A compressor running at 47.5 Hz shakes the upright suction pipe of a cooling unit, and a small support must hold the pipe so that little of the shake reaches the brazed joints above. Taking as datum a 3.2 mm pilot hole in an upright steel lip, the pipe's axis runs 17 mm to the left and 25 mm forward; a bought clip goes round the pipe's foam, its seat 10 mm behind that axis and its screw 16.75 mm to the right of it, and should sit 22 mm above the datum. The cover's side is 9.8 mm to the right, a screw head begins 34 mm above the datum, and every screw is driven from the front, while the support itself slips in behind the foam from the right, before the cover is on; 2,000 a year.

The clip's seat lies 15 mm in front of the lip, so the stay is a Z: a foot on the lip, a step forward, and a leg for the clip. Foot and leg point opposite ways, down and up, so a screwdriver reaches both screws from the front.

It is cut from 1.21 mm galvanised sheet, 20 mm wide, with legs of 20 mm. The upper leg ends 31 mm above the datum, 3 mm under the neighbouring screw head, and the right edge stays 1.8 mm off the cover. The foot has a 5 mm clearance hole. The leg has a 3.2 mm pilot, into which the clip's tapping screw cuts its own thread.

A laser and two bends make it without tooling.

The part in OpenSCAD (millimetres):

```openscad
// Return stay. A Z whose foot lies on y = 0 and whose other leg carries a pipe clip.
// It is drawn upside down, foot up: half a turn about y sets it as fitted.
// The axis of the lip's pilot hole, the datum, lies at x = 8, z = 11 as drawn.

$fn = 96;

SHEET = 1.21;
BEND_R = 1.5;
// clearance hole and pilot for ST4.2 tapping screws
WIDE_HOLE = 5;
PILOT = 3.2;
DUCT_DEPTH = 120;
LIP_SCREW_X = 219;
DUCT_PIPE_X = 202;
RETURN_DEPTH = 145;
STAY_LEG = 20;
STAY_HOLE_Z = 11;
RETURN_STAY_X = 227;
RETURN_STAY_W = 20;
RETURN_CLIP_D = 17.5;
CLIP_T = 1.2;
CLIP_REACH = 8;

RETURN_STAY_DEPTH = RETURN_DEPTH - RETURN_CLIP_D / 2 - CLIP_T;
RETURN_CLIP_X = DUCT_PIPE_X + RETURN_CLIP_D / 2 + CLIP_REACH;

out = RETURN_STAY_DEPTH - DUCT_DEPTH;
eps = 0.01;

// The upright plane so far in front of the foot's back, y = 0: x right, y up, z forward, all as drawn.
module front(depth) {
    translate([0, -depth, 0]) rotate([90, 0, 0]) children();
}

function arc(centre, r, from, to, steps = $fn / 4) = [
    for (i = [0 : steps])
        let (a = from + (to - from) * i / steps)
        centre + r * [cos(a), sin(a)]
];

// One face of the bent sheet, from the top of the foot to the end of the clip leg;
// t is its distance into the metal.
function face(t) = concat(
    [[-SHEET + t, STAY_LEG]],
    arc([-SHEET - BEND_R, BEND_R], BEND_R + t, 0, -90),
    arc([-out + SHEET + BEND_R, -SHEET - BEND_R], BEND_R + SHEET - t, 90, 180),
    [[-out + t, -STAY_LEG]]
);

function reversed(points) = [for (i = [len(points) - 1 : -1 : 0]) points[i]];

// Section of the bent sheet: x is the part's y, y its z.
module folded() {
    polygon(concat(face(0), reversed(face(SHEET))));
}

module stay() {
    difference() {
        rotate([90, 0, 90]) linear_extrude(RETURN_STAY_W) folded();

        front(0)
            translate([RETURN_STAY_X - LIP_SCREW_X, STAY_HOLE_Z, -eps])
                cylinder(d = WIDE_HOLE, h = SHEET + 2 * eps);

        front(out)
            translate([RETURN_STAY_X - RETURN_CLIP_X, -STAY_HOLE_Z, -SHEET - eps])
                cylinder(d = PILOT, h = SHEET + 2 * eps);
    }
}

stay();
```
